Steel clamps hold a robot's cable bundle where it starts to twist. This piece lines one half of a clamp; two, face to face, surround the bundle.

1. Inside, the closed clamp is 34 mm wide and 18.5 mm high, with 1.5 mm corner radii. Along the cables its steel half is 12 mm long, and the cast bridge that it closes on is 9 mm long.
2. The bundle lies 26 mm wide and 11.6 mm high, in greased sleeves.
3. It must not slip when the robot swings ±145°, nor be cut by an edge.
4. One half is in place first, and the bundle is laid into it by hand from the open side.
5. The need is 4800 a year.

The bundle needs a soft grip that grease does not spoil, so the liner is NBR. Its shape is the same all through, and a steel-rule die cuts it from 8 mm sheet. That fits on the bridge's 9 mm, and so within the steel half's 12 mm.

It is a U, 34 mm wide and 9.25 mm high, half the clamp's height. With 4 mm walls, two of them leave a window of 26 × 10.5 mm. The bundle is 11.6 mm high, so closing the clamp squeezes it by 1.1 mm, and that squeeze provides the grip.

The outer corners have a 2 mm radius to clear the clamp's 1.5 mm bends. The open side of the U lets the cables be laid in. One shape serves both halves.

CAD program (OpenSCAD, mm):

```openscad
// Saddle liner.

$fn = 96;

SADDLE_WINDOW = [26, 10.5];
LINER_WALL = 4;
LINER_T = 8;
SADDLE_SPAN = SADDLE_WINDOW[0] + 2 * LINER_WALL;
SADDLE_HEIGHT = SADDLE_WINDOW[1] + 2 * LINER_WALL;

function unit(v) = v / norm(v);

// The points of an arc of radius r that rounds the corner at p.
function corner(before, p, after, r) =
    let (
        a = unit(before - p),
        b = unit(after - p),
        half = acos(a * b) / 2,
        centre = p + unit(a + b) * r / sin(half),
        start = p + a * r / tan(half) - centre,
        from = atan2(start[1], start[0]),
        turn = sign(cross(-a, b)) * (180 - 2 * half),
        steps = ceil($fn * abs(turn) / 360)
    )
    [for (i = [0 : steps])
        let (angle = from + turn * i / steps)
        centre + r * [cos(angle), sin(angle)]];

// A face on XY through corners [x, y, radius].
module rounded(points) {
    n = len(points);
    xy = [for (p = points) [p[0], p[1]]];
    polygon([
        for (i = [0 : n - 1])
            each corner(xy[(i + n - 1) % n], xy[i], xy[(i + 1) % n], points[i][2])
    ]);
}

// Half of the frame round a saddle's window, with its back on y = 0.
module liner_outline() {
    outside = SADDLE_SPAN / 2;
    inside = SADDLE_WINDOW[0] / 2;
    top = SADDLE_HEIGHT / 2;
    half = [
        [outside, 0, 2],
        [outside, top, 0.5],
        [inside, top, 0.5],
        [inside, LINER_WALL, 1]
    ];
    rounded(concat(
        half,
        [for (i = [len(half) - 1 : -1 : 0]) [-half[i][0], half[i][1], half[i][2]]]
    ));
}

module liner() {
    linear_extrude(height = LINER_T)
        liner_outline();
}

liner();
```
